This is a folding quadcopter's lower body. Heights (mm) are from the floor, x and y from the centre, nose at -y. Four arms, 6.8 wide, swing 106° anticlockwise from radial about upright axes 24 out on the diagonals. Their roots (radius 5, bore 4.7) span 14 to 21.3. Below each, a stop dog (radius 3.25 to 4.75, 10 to 70° from the arm) reaches 13.0 and a sprung nose (radius 5.08, at 225°) 13.05, to click at both ends. The upper shell meets this one at 19.5, in an arch up to 23.0 over each flank (±x); its 3 mm bosses end at 14.7. A 20 x 24 x 7.5 cell enters from below, behind a 1.1 door at 6.5 with tabs at x ±6, screws at (±10.3, 14.1). Its plug lies behind it, in a socket on two 1.1 leads from the board; two 0.5 leads also reach the board from each arm's root. A board rests at 21 on (±3.6, ±10.1). A 5.8 camera (nose) looks out at 19.5, a 7.4 charging socket (tail) at 19.8. A switch under the board puts its knob, 1.3 wide with 1.5 of travel along y, out of the right flank (-x) at 20.3. A thumb puts 20 N on an arm, 16 out. No slides; 200,000 a year.

One ABS injection moulding does all of this, with walls of about 1 mm. Each lug has a floor at 14 mm and a 4.5 mm post, with about 0.1 mm a side inside the root's bore. A nest in the post takes the upper boss, and a screw from below clamps the two.

The dog runs in a groove 1.1 mm deep, which leaves 1.0 mm of lug below it. The groove spans 60 + 106 = 166°, so its ends are the stops. The thumb's 320 N mm is 80 N at the dog's 4 mm radius, so the arm's flank also meets the wall. Two ridges with crests at radius 4.48 push the nose in by 0.6 mm.

The battery box gives the cell 8.75 mm of height under a 0.95 mm deck, which leaves room for foam and swelling. Two posts take the board's screws and two have pins. Lens, charging and switch openings lie on the seam, and the tool's core reaches through the deck to form the door's ledges, so no slide is needed.

CAD program (CadQuery, mm):

```python
"""Bottom shell."""

import math
import cadquery as cq

FOLD_R = 24                 # body centre to a fold axis
FOLD_FULL = 106
CORNERS = {"rear left": 45, "rear right": 135, "front right": 225, "front left": 315}
WALL = 1.0
THIN = 0.95                 # deck
DRAFT = 0.7
SLOPE = math.tan(math.radians(DRAFT))
PLAY = 0.1                  # a side, in running fits
LEAD_IN = 0.3
FILLET = 0.3                # inside corners
BODY_R = 19.6
BELLY_Z = 11.9
SEAM_Z = 19.5
ARCH_Z, ARCH_W, ARCH_H = 18.2, 8.4, 4.8         # the seam arches over each flank
FLANK = [(10.9, 13.8, 3.5), (23.7, 20.1, -2)]     # scooped flank: z, x at its middle, bow at its ends
FLANK_W = 12
CHIN_Y, CHIN_Z = 17.6, 16                     # the nose slopes in to the belly
LENS_HOLE = 5.6
KNUCKLE_R, NECK_X, NECK_W = 6.2, -6, 4.6
LUG_Z, LUG_ROUND, WINDOW_FOOT = 14, 1.0, 1.2
THRUST_R = 3.1
POST_D, POST_TOP = 4.5, 15.7
BOSS_D, BOSS_Z = 3.0, 14.7
PAD_X, PAD_W = -6.4, 8.4                        # knuckle wall inside the body
WIRE_GATE = (-3.3, 0.6)                         # its two sides
WALL_END = [(4.25, 0), (4.8, -1.5)]             # land and chamfer of the open stop
DOG_AT, DOG_ARC = 10, 60                        # under the root; it runs in a groove of the lug, degrees
GROOVE_R, GROOVE_Z = 4.9, BELLY_Z + WALL
DETENT_AT = 225
NOSE_R = 5.08
NOSE_W = 1.6
NOSE_ROUND = 0.3
CREST, CREST_L, PRELOAD = 0.6, 0.3, 0.25        # how far a ridge's crest, and its steep ramp at the stop, push the nose in; the pivot's play takes 0.1
RAMP_HOLD, RAMP_IN = 40, 18                     # degrees; about 25 mN m lift the arm off either stop
PILOT_D, CLEAR_D, SPOT_D = 1.1, 1.6, 3.3
PIVOT_SCREW_Z = 13.2
PIVOT_PILOT = 7.3
ARM_W = 6.8
ARM_SEAM = 17.8
ROOT_R = 5.0
SOCKET_R = ROOT_R + PLAY
BAY_Z, BAY_W, BAY_FRONT, BAY_ROUND = 6.5, 12, -14.9, 1.0
BAY_R = 19.4                                    # its tail follows the drum
ROOM_W, ROOM_FRONT, ROOM_R, ROOM_ROUND = 10.7, -13.8, BAY_R - WALL, 0.5
REBATE, DOOR_T, DOOR_STEP = 0.3, 1.1, 11        # behind the step the door covers the rim
DOOR_TOP = BAY_Z + DOOR_T
DECK_Z = 17.3
TAB_X = 6
TAB_W = 3
LEDGE_L = 0.8
LEDGE_T = 0.9
DOOR_SCREWS = [(way * 10.3, 14.1) for way in (-1, 1)]
FENCE_Y, FENCE_W, FENCE_H = 11.2, 10, 3         # between the cell and its plug
BARREL_L = 2.9
SENSOR_W = 5.8
SENSOR_T = 1.8
CRADLE_L, CRADLE_BACK = 1.0, 1.1
BOARD_Z, BOARD_T = 21, 0.8
BOARD_TOP = BOARD_Z + BOARD_T
BOARD_X = (-17.2, 16.2)
BOARD_SCREWS, BOARD_PINS = [(3.6, -10.1), (-3.6, 10.1)], [(-3.6, -10.1), (3.6, 10.1)]
BOARD_PIN_D = 1.2
PIN_POST_D = 2.0
SWITCH_H = 1.4
SWITCH_NOTCH = 3.6
USB_W = 7.4
USB_H = 2.45
CHARGE_LAMP_AT, CHARGE_WINDOW = (-6.3, 15.3), 1.4
KNUCKLES = [cq.Location((0, 0, 0), (0, 0, 1), angle) * cq.Location((FOLD_R, 0, 0)) for angle in CORNERS.values()]


def polar(r, angle):
    return r * math.cos(math.radians(angle)), r * math.sin(math.radians(angle))


def placed(part, places):
    """A copy of the part at each of the places."""
    return cq.Workplane("XY").pushPoints(places).eachpoint(lambda loc: part.val().moved(loc))


def turned(profile, start=0, arc=360, rounded=()):
    """A revolve about z of the closed profile (r, z), from the angle start. rounded: the corners that have a fillet."""
    section = cq.Sketch().face(cq.Wire.makePolygon([cq.Vector(r, z, 0) for r, z in profile], close=True))
    for k in rounded:
        corner = cq.selectors.NearestToPointSelector((*profile[k], 0))
        section = section.vertices(corner).fillet(FILLET).reset()
    ring = cq.Workplane("XZ").placeSketch(section).revolve(arc, (0, 0, 0), (0, 1, 0))
    return ring.rotate((0, 0, 0), (0, 0, 1), start)


def post(d, root, tip):
    """A round post or core pin, d across at its tip, with draft toward its root."""
    return turned([(0, root), (d / 2 + SLOPE * abs(tip - root), root), (d / 2, tip), (0, tip)])


def boss(d, root, tip):
    """A post with a fillet at its root."""
    r, sunk = d / 2 + SLOPE * abs(tip - root), root - math.copysign(PLAY, tip - root)
    return turned([(0, sunk), (r + FILLET + PLAY, sunk), (r + FILLET + PLAY, root), (r, root), (d / 2, tip), (0, tip)], rounded=[3])


def slab(x0, x1, y0, y1, root, tip, draft=DRAFT):
    """A rib or a blade of the mould, of this plan at its root, with draft toward its tip."""
    width, depth = abs(x1 - x0), abs(y1 - y0)
    less = 2 * abs(tip - root) * math.tan(math.radians(draft))
    return (
        cq.Workplane("XY", origin=((x0 + x1) / 2, (y0 + y1) / 2, root))
        .rect(width, depth)
        .workplane(offset=tip - root)
        .rect(width - less, depth - less)
        .loft(ruled=True)
    )


def above_seam():
    """All that lies above the seam of the two shells."""
    arch = cq.Workplane("YZ", origin=(0, 0, ARCH_Z)).ellipse(ARCH_W, ARCH_H).extrude(2 * FOLD_R, both=True)
    return (
        cq.Workplane("YZ", origin=(0, 0, SEAM_Z + FOLD_R / 2))
        .rect(4 * FOLD_R, FOLD_R)
        .extrude(2 * FOLD_R, both=True)
        .cut(arch)
    )


def bowl(inset=0.0):
    """The lower drum with its scooped flanks; with an inset, the room in it."""
    top, floor, side = FLANK[1][0] - 0.2, BELLY_Z + inset, 1.15 * inset
    r = BODY_R - inset
    sections = [
        cq.Workplane("XY", origin=(0, 0, z))
        .moveTo(x + bow - side, -FLANK_W)
        .threePointArc((x - side, 0), (x + bow - side, FLANK_W))
        .lineTo(FOLD_R, FLANK_W)
        .lineTo(FOLD_R, -FLANK_W)
        .close()
        .val()
        for z, x, bow in FLANK
    ]
    flank = cq.Workplane(obj=cq.Solid.makeLoft(sections, True))
    lean = (BODY_R - CHIN_Y) / (CHIN_Z - BELLY_Z)
    chin = (
        cq.Workplane("XZ")
        .polyline([(CHIN_Y - lean - side, BELLY_Z - 1), (FOLD_R, BELLY_Z - 1), (BODY_R + 2 * lean - side, CHIN_Z + 2)])
        .close()
        .extrude(FLANK_W, both=True)
    )
    rise = [(r - SLOPE * (top - SEAM_Z), top), (r, SEAM_Z)] if not inset else [(r + SLOPE * (top - SEAM_Z), top)]
    drum = (
        turned([(0, floor), (0, top), *rise, (r - SLOPE * (SEAM_Z - floor), floor)])
        .cut(flank)
        .cut(flank.rotate((0, 0, 0), (0, 0, 1), 180))
        .cut(chin.rotate((0, 0, 0), (0, 0, 1), -90))
    )
    if inset:
        drum = drum.faces("<Z").edges().fillet(FILLET)
    return drum


def knuckle_block(r, root, tip, edge):
    """One storey of a knuckle: a round end on a neck, with draft and a rounded edge at its tip, which is below."""
    sections = []
    for z, size in ((root, r), (tip, r - SLOPE * abs(tip - root))):
        corner = (NECK_X, NECK_W - (r - size))
        reach = math.hypot(*corner)
        touch = math.degrees(math.atan2(corner[1], corner[0]) - math.acos(size / reach))
        sections.append(
            cq.Workplane("XY", origin=(0, 0, z))
            .moveTo(*polar(size, -touch))
            .threePointArc((size, 0), polar(size, touch))
            .lineTo(*corner)
            .lineTo(NECK_X, -corner[1])
            .close()
            .val()
        )
    block = cq.Workplane(obj=cq.Solid.makeLoft(sections, True))
    return block.faces("<Z").edges("not <X").fillet(edge)


def arm_sweep(level, *reaches):
    """The window in which an arm swings: its ends are the open and the folded stop. reaches: two heights, each with its draft from level."""
    half, far = ARM_W / 2, KNUCKLE_R + 3 * WALL
    c, s = polar(1, FOLD_FULL)
    folded = [(x * c - half * s, x * s + half * c) for x in (far, 0)]
    (land, _), (out, back) = WALL_END
    corners = [(0, -half), (land, -half), (out, back - half), (far, back - half), (far, far), *folded]
    plan = cq.Wire.makePolygon([cq.Vector(x, y, level) for x, y in corners], close=True)
    parts = []
    for z, draft in reaches:
        grow = -abs(z - level) * math.tan(math.radians(draft))
        end = plan.offset2D(grow, "intersection")[0].moved(cq.Location((0, 0, z - level)))
        parts.append(cq.Workplane(obj=cq.Solid.makeLoft([plan, end], True)))
    return parts[0].union(parts[1])


def ports():
    """Openings on the seam: the lens in the nose, the charging socket and its lamp in the tail."""
    holes = cq.Workplane("XZ", origin=(0, -BODY_R, SEAM_Z)).circle(LENS_HOLE / 2).extrude(2 * WALL, both=True)
    half, x, inside = USB_W / 2 + 3 * PLAY, CHARGE_LAMP_AT[0], BODY_R - 2 * WALL
    for tip in (BOARD_Z - USB_H - 2 * PLAY, BOARD_Z + 2 * PLAY):
        holes = holes.union(slab(-half, half, inside, BODY_R + WALL, SEAM_Z, tip))
    return holes.union(slab(x - CHARGE_WINDOW / 2, x + CHARGE_WINDOW / 2, inside - WALL, BODY_R + WALL, SEAM_Z, BOARD_Z + 2 * PLAY))


def bay_plan(z, half, front, r, corner):
    """The battery bay in plan, at the height z: square in front, round at the tail."""
    rear = math.sqrt(r * r - half * half)
    plan = (
        cq.Workplane("XY", origin=(0, 0, z))
        .moveTo(-half, rear)
        .lineTo(-half, front)
        .lineTo(half, front)
        .lineTo(half, rear)
        .threePointArc((0, r), (-half, rear))
        .close()
        .val()
    )
    return plan.fillet2D(corner, plan.Vertices())


def bay_box(root, tip):
    """The outside of the bay, with draft from root to tip."""
    less = SLOPE * abs(tip - root)
    return cq.Workplane(obj=cq.Solid.makeLoft([
        bay_plan(root, BAY_W, BAY_FRONT, BAY_R, BAY_ROUND),
        bay_plan(tip, BAY_W - less, BAY_FRONT + less, BAY_R - less, BAY_ROUND - less),
    ], True))


def bay_space(grow, top, corner):
    """The inside of the bay, with draft from its mouth up to the height top."""
    sections = []
    for z in (BAY_Z, top):
        out = grow - SLOPE * (z - BAY_Z)
        sections.append(bay_plan(z, ROOM_W + out, ROOM_FRONT - out, ROOM_R + out, corner))
    return cq.Workplane(obj=cq.Solid.makeLoft(sections, True))


def bay_room():
    """The room for the cell and, behind it, for its plug and leads."""
    return bay_space(0, DECK_Z - THIN, ROOM_ROUND).faces(">Z").edges().fillet(FILLET)


def deck_window():
    """The deck is open behind the fence, for the battery's lead."""
    return bay_space(-WALL / 2, DECK_Z, ROOM_ROUND).intersect(
        slab(-BAY_W, BAY_W, FENCE_Y + WALL, BODY_R, DECK_Z - THIN - FILLET, DECK_Z))


def over_ledge(x):
    """The room for a tab of the door, open through the deck."""
    half = TAB_W / 2 + 3 * PLAY
    return slab(x - half, x + half, ROOM_FRONT, ROOM_FRONT + 2 * LEDGE_L, BAY_Z + LEDGE_T, DECK_Z, -DRAFT)


def detent_ridge(way):
    """A ridge beside the nose, which rests on +x against the steep ramp; way: the side on which the arm leaves its stop."""
    crest, ramp = NOSE_R - CREST, cq.Vector(*polar(1, 90 + RAMP_HOLD))
    seat = cq.Vector(NOSE_R - PRELOAD - NOSE_ROUND, 0) + cq.Vector(*polar(NOSE_ROUND, RAMP_HOLD))
    foot, top = (seat + ramp * ((r - seat.x) / ramp.x) for r in (SOCKET_R + 2 * PLAY, crest))
    back = math.degrees(math.atan2(top.y, top.x) + CREST_L / crest)
    run = math.degrees(math.log(foot.x / crest) / math.tan(math.radians(RAMP_IN)))
    corners = [(foot.x, foot.y), (top.x, top.y), polar(top.Length, back), polar(foot.x, back + run), polar(KNUCKLE_R, back)]
    return (
        cq.Workplane("XY", origin=(0, 0, GROOVE_Z))
        .polyline([(x, way * y) for x, y in corners])
        .close()
        .extrude(LUG_Z - GROOVE_Z)
    )


def lug_socket():
    """What is hollow above a lug, with the grooves for the dog and for the detent's nose."""
    top, spare = SEAM_Z + WALL, math.degrees(NOSE_W / THRUST_R) / 2 + 3
    window = (
        arm_sweep(ARM_SEAM, (top, -DRAFT), (LUG_Z, DRAFT))
        .faces("<Z")
        .edges()
        .filter(lambda edge: edge.Center().y < -ARM_W / 4 and edge.Center().x < KNUCKLE_R + 2 * WALL)
        .fillet(WINDOW_FOOT)
    )
    track = turned([(THRUST_R, LUG_Z), (THRUST_R + PLAY / 2, GROOVE_Z), (SOCKET_R, GROOVE_Z), (SOCKET_R, LUG_Z)], DETENT_AT - spare, FOLD_FULL + 2 * spare)
    for fold, way in ((0, 1), (FOLD_FULL, -1)):
        track = track.cut(detent_ridge(way).rotate((0, 0, 0), (0, 0, 1), DETENT_AT + fold))
    return (
        post(2 * SOCKET_R, top, LUG_Z)
        .union(window)
        .union(slab(PAD_X - WALL, 0, *WIRE_GATE, top, ARM_SEAM))
        .union(turned([(THRUST_R, LUG_Z), (THRUST_R + PLAY / 2, GROOVE_Z), (GROOVE_R - PLAY / 2, GROOVE_Z), (GROOVE_R, LUG_Z)], DOG_AT, DOG_ARC + FOLD_FULL, rounded=[1, 2]))
        .union(track)
    )


def pivot_screw_hole():
    return post(SPOT_D, BELLY_Z, PIVOT_SCREW_Z).union(post(CLEAR_D, BELLY_Z, BOSS_Z))


def door_rebate():
    return slab(-ROOM_W - REBATE, ROOM_W + REBATE, ROOM_FRONT + 2 * WALL, DOOR_STEP + WALL, BAY_Z, DOOR_TOP).union(
        slab(-BAY_W - WALL, BAY_W + WALL, DOOR_STEP, BODY_R, BAY_Z, DOOR_TOP))


def switch_notch():
    """In the right flank, under the arch of the seam."""
    return slab(-BODY_R - WALL, BOARD_X[0] + WALL, -SWITCH_NOTCH / 2, SWITCH_NOTCH / 2, ARCH_Z + ARCH_H + PLAY, BOARD_Z - SWITCH_H)


# lower journal of the arm, with a nest for the top shell's boss
pivot = (
    post(POST_D, LUG_Z, POST_TOP)
    .faces(">Z")
    .edges()
    .chamfer(LEAD_IN / 2)
    .cut(post(BOSS_D + 1.5 * PLAY, POST_TOP, BOSS_Z))
)

# the camera head sits on a rib between two cheeks, against the front wall of the bay
back, half = BARREL_L + SENSOR_T - BODY_R, SENSOR_W / 2 + PLAY
cradle = slab(-WALL / 2, WALL / 2, -BODY_R, BAY_FRONT + WALL / 2, BELLY_Z + WALL / 2, SEAM_Z - SENSOR_W / 2).intersect(bowl(WALL / 2))
for way in (-1, 1):
    cradle = cradle.union(slab(way * (half - PLAY / 2), way * (half + WALL), back - CRADLE_L, back + CRADLE_BACK, BELLY_Z + WALL / 2, SEAM_Z))
    cradle = cradle.union(slab(way * (half - WALL), way * (half + WALL / 2), back + PLAY, back + CRADLE_BACK, DECK_Z - WALL / 2, SEAM_Z))

shell = (
    bowl()
    .union(placed(knuckle_block(KNUCKLE_R, SEAM_Z, BELLY_Z, LUG_ROUND), KNUCKLES))
    .cut(bowl(WALL))
    .cut(above_seam())
)
# Battery box under the belly, and its deck inside
shell = (
    shell.union(bay_box(BELLY_Z + WALL / 2, BAY_Z))
    .union(bay_box(BELLY_Z + WALL / 2, DECK_Z))
    .union(cradle)
)
pad = slab(PAD_X - SLOPE * (SEAM_Z - BELLY_Z), PAD_X + 1.4, -PAD_W / 2, PAD_W / 2, BELLY_Z + WALL, SEAM_Z)
shell = (
    shell.union(placed(pad, KNUCKLES))
    .cut(placed(lug_socket(), KNUCKLES))
    .union(placed(pivot, KNUCKLES))
    .cut(placed(pivot_screw_hole(), KNUCKLES))
    .cut(bay_room())
    .cut(deck_window())
)
# Fence behind the cell; bosses, seat and ledges for the door
shell = (
    shell.union(slab(-FENCE_W / 2, FENCE_W / 2, FENCE_Y, FENCE_Y + WALL, DECK_Z - THIN, DECK_Z - THIN - FENCE_H))
    .union(placed(post(BOSS_D + 2 * PLAY, DECK_Z, DOOR_TOP), DOOR_SCREWS))
    .cut(placed(post(PILOT_D, DOOR_TOP, DOOR_TOP + PIVOT_PILOT), DOOR_SCREWS))
    .cut(door_rebate())
)
for x in (-TAB_X, TAB_X):
    shell = shell.union(slab(x - TAB_W / 2, x + TAB_W / 2, ROOM_FRONT - WALL / 2, ROOM_FRONT + LEDGE_L, BAY_Z + LEDGE_T, BAY_Z))
    shell = shell.cut(over_ledge(x))
# Posts and pins for the flight board
pin = turned([(0, BOARD_Z), (BOARD_PIN_D / 2, BOARD_Z), (BOARD_PIN_D / 2, BOARD_TOP),
              (BOARD_PIN_D / 2 - LEAD_IN / 2, BOARD_TOP + LEAD_IN), (0, BOARD_TOP + LEAD_IN)])
shell = (
    shell.union(placed(boss(BOSS_D, DECK_Z, BOARD_Z), BOARD_SCREWS))
    .cut(placed(post(PILOT_D, BOARD_Z, DECK_Z), BOARD_SCREWS))
    .union(placed(boss(PIN_POST_D, DECK_Z, BOARD_Z), BOARD_PINS))
    .union(placed(pin, BOARD_PINS))
    .cut(ports())
    .cut(switch_notch())
)

result = shell
```
